The rear cover of a console's head. Datum: the centre of the face's front surface. Depth runs straight back from it and height along it. The face leans back 15 degrees.

- Front neighbour: a bezel whose rim ends 36 mm deep, with an inside of about 273 × 246 mm there, narrowing forward to 272 × 245.5 at 30 deep. Both pieces vary in depth by a millimetre or so.
- Inside: a steel plate, 128 wide, from 5 below to 44 above the centre. Its rear face is 127 deep. It has M4 fixings at 56 mm to each side, 4 and 34 up, and at 30 mm to each side, 19 up.
- Below: an upright neck of 148 × 88 mm with rounded sides (exponent 3). Its axis is 56 mm behind the datum, measured level, and its top 91 mm under it.
- A 100 N push on the head is borne by the plate.
- Mains-powered product, wiped daily.
- 300 a year.

It has to look smooth and close the head, while the plate takes the load. At 300 a year I vacuum form it in flame-retardant ABS with a 3 mm wall.

The shell narrows all the way from its rim, 271 × 244 mm, to a flat back of 150 × 114 mm, so it leaves the plug freely. The rim starts 30 mm deep and so slides 6 mm into the bezel, with about 0.6 mm of gap at its own edge. The overlap hides any difference in depth between the two.

The back is 130 mm deep outside, so its inner face lies flat on the steel plate. Six 4.5 mm holes match the plate's fixings.

The neck's opening is routed along the neck's own upright direction, not square to the shell. It measures 150 × 91 mm, which leaves 1 mm at each side of the neck.

CAD program (build123d, mm):

```python
"""Head shell."""

import math
from functools import cache
from itertools import accumulate, pairwise
from build123d import *

WALL = 3  # after vacuum forming
NECK_TOP = 890
NECK_A, NECK_B, NECK_FULL, NECK_GAP = 74, 44, 3, 1
HEAD_TILT, FACE_Y, FACE_Z = 15, -56, 981
FACE_FULL = 3.3
HEAD_DEPTH, HEAD_RIM = 130, 30  # the shell's rim slides into the bezel, so that their depths needn't match
HEAD = ((20, 136.1, 123, FACE_FULL), (HEAD_RIM, 135.4, 122.2, FACE_FULL), (48, 133.5, 119.5, FACE_FULL), (64, 129.5, 114, FACE_FULL), (88, 119.5, 101, FACE_FULL),
        (110, 105, 85, 3.4), (123, 92, 73, 3.5), (128.5, 83, 65, 3.5), (HEAD_DEPTH, 75, 57, 3.5))
HEAD_SCREWS = [(x, y) for x in (-56, 56) for y in (4, 34)]
HEAD_PILOTS = [(x, 19) for x in (-30, 30)]  # the shell's own two screws: they hold it to the plate before the other four go in
CLEAR = {3: 3.4, 4: 4.5, 5: 5.5, 6: 6.6, 8: 9}


def cos(degrees):
    return math.cos(math.radians(degrees))


def sin(degrees):
    return math.sin(math.radians(degrees))


FACE = Plane((0, FACE_Y, FACE_Z), (1, 0, 0), (0, -cos(HEAD_TILT), sin(HEAD_TILT))).location  # z out of the screen
HEAD_BACK = FACE * Rot(0, 180, 0)


def rim_point(a, b, fullness, turn):
    reach = (abs(math.sin(turn)) ** fullness + abs(math.cos(turn)) ** fullness) ** (-1 / fullness)
    return Vector(-a * reach * math.sin(turn), b * reach * math.cos(turn))


def closed_curve(points):
    return Wire([Edge.make_spline(points, periodic=True, parameters=list(range(len(points) + 1)))])


def squircle(a, b, fullness, points=40):
    """A face between an ellipse and a rectangle."""
    return Face(closed_curve([rim_point(a, b, fullness, math.tau * k / points) for k in range(points)]))


@cache
def body(rows, inset=0, rings=36, points=40, grading=1):
    """A smooth solid along z through rows, with its skin moved in by inset. A grading over 1 sets the rings closer at its foot."""
    run = [0, *accumulate(math.dist(a[:3], b[:3]) for a, b in pairwise(rows))]
    guides = [Edge.make_spline([Vector(s, row[k]) for s, row in zip(run, rows)], parameters=run).geom_adaptor() for k in range(4)]

    def skin(s, turn):
        z, a, b, fullness = (guide.Value(s).Y() for guide in guides)
        return rim_point(a, b, fullness, turn) + Vector(0, 0, z)

    def inside(s, turn):
        out = (skin(s, turn + 0.001) - skin(s, turn - 0.001)).cross(skin(s + 0.1, turn) - skin(s - 0.1, turn))
        return skin(s, turn) - out.normalized() * inset

    sections = [[inside(run[-1] * i ** grading / (rings - 1) ** grading, math.tau * k / points) for k in range(points)] for i in range(rings)]
    for end in (0, -1):
        level = sum(p.Z for p in sections[end]) / points
        sections[end] = [Vector(p.X, p.Y, level) for p in sections[end]]
    return Solid.make_loft([closed_curve(section) for section in sections])


def neck_hole():
    return squircle(NECK_A + NECK_GAP, NECK_B + NECK_GAP + 0.5, NECK_FULL)


with BuildPart() as shell:
    add(body(HEAD))
    add(body(HEAD, WALL), mode=Mode.SUBTRACT)
    split(bisect_by=Plane.XY.offset(HEAD_RIM))
    with BuildSketch(Plane(HEAD_BACK.inverse() * Pos(0, 0, NECK_TOP + 10))):
        add(neck_hole())
    extrude(amount=-80, mode=Mode.SUBTRACT)
    with Locations(*[(x, y, HEAD_DEPTH) for x, y in HEAD_SCREWS + HEAD_PILOTS]):
        Hole(CLEAR[4] / 2, 2 * WALL)

result = shell.part
```
